Operators want a white place to write a machine number on the underside of a load arm's tip, at least 40 x 30 mm. Take the middle of four M5 screws as datum; they sit at x ±12, y ±12 in 10 mm counterbores, heads 0.5 mm below the surface, and should be covered against dirt.

The flat surface ends at y 25, where it is 46.5 mm wide with 14 mm corner radii. It widens evenly toward the other end, to 60.75 mm at y -32, where a pocket begins. The surface is anodised aluminium, wiped with isopropanol and water in a clean room. Nothing may stand more than 0.5 mm proud or hang over the edge. 120 a year.

Self-adhesive PET film, 0.2 mm thick, is smooth, takes a pen and stands wiping with isopropanol; paper would shed fibres in a clean room. The ink is weaker than the film: isopropanol takes ordinary marker off. So once the number is written, a clear self-adhesive PET film, 0.05 mm thick, must go over it, inside the label's edge. Together they stand 0.25 mm proud, within the 0.5 allowed. The model still lacks this clear film. A laser cuts it, so 120 a year need no cutting die.

The outline follows the arm's own edge round the tip, 1 mm inside it, with the same taper and 13 mm corners. A fold over the side would give more area, but wiping would lift it there. An outline right on the arm's edge leaves no room for error: a label stuck on 0.5 mm out of place hangs over by as much. With the 1 mm rim, the same label stays 0.5 mm inside the edge. It is 45 mm long and at least 44.5 wide before its corners, so the 40 x 30 space fits inside. The straight end lies at y -21. This covers the counterbores, which end at y -17, with 4 mm of film to stick beyond them, and stays 11 mm short of the pocket.

The model, in OpenSCAD:

```openscad
// Label. A blank write-on tag on the arm's tip.

$fn = 96;

TIP_Y = 25;
TIP_W = 46.5;
TIP_R = 14;
ROOT_Y = -249;
ROOT_W = 115;
LABEL_Y = -21;  // the straight end, between the screws and the pocket
LABEL_T = 0.2;
RIM = 1;  // left bare at the tip and sides, so that a label stuck on askew doesn't hang over
eps = 0.01;

module arm_outline() {
    offset(r = TIP_R) offset(delta = -TIP_R)
        polygon([
            [-ROOT_W / 2, ROOT_Y],
            [ROOT_W / 2, ROOT_Y],
            [TIP_W / 2, TIP_Y],
            [-TIP_W / 2, TIP_Y]
        ]);
}

module label() {
    linear_extrude(LABEL_T)
        intersection() {
            offset(delta = -RIM) arm_outline();
            translate([-ROOT_W / 2, LABEL_Y])
                square([ROOT_W, TIP_Y - LABEL_Y + eps]);
        }
}

label();
```
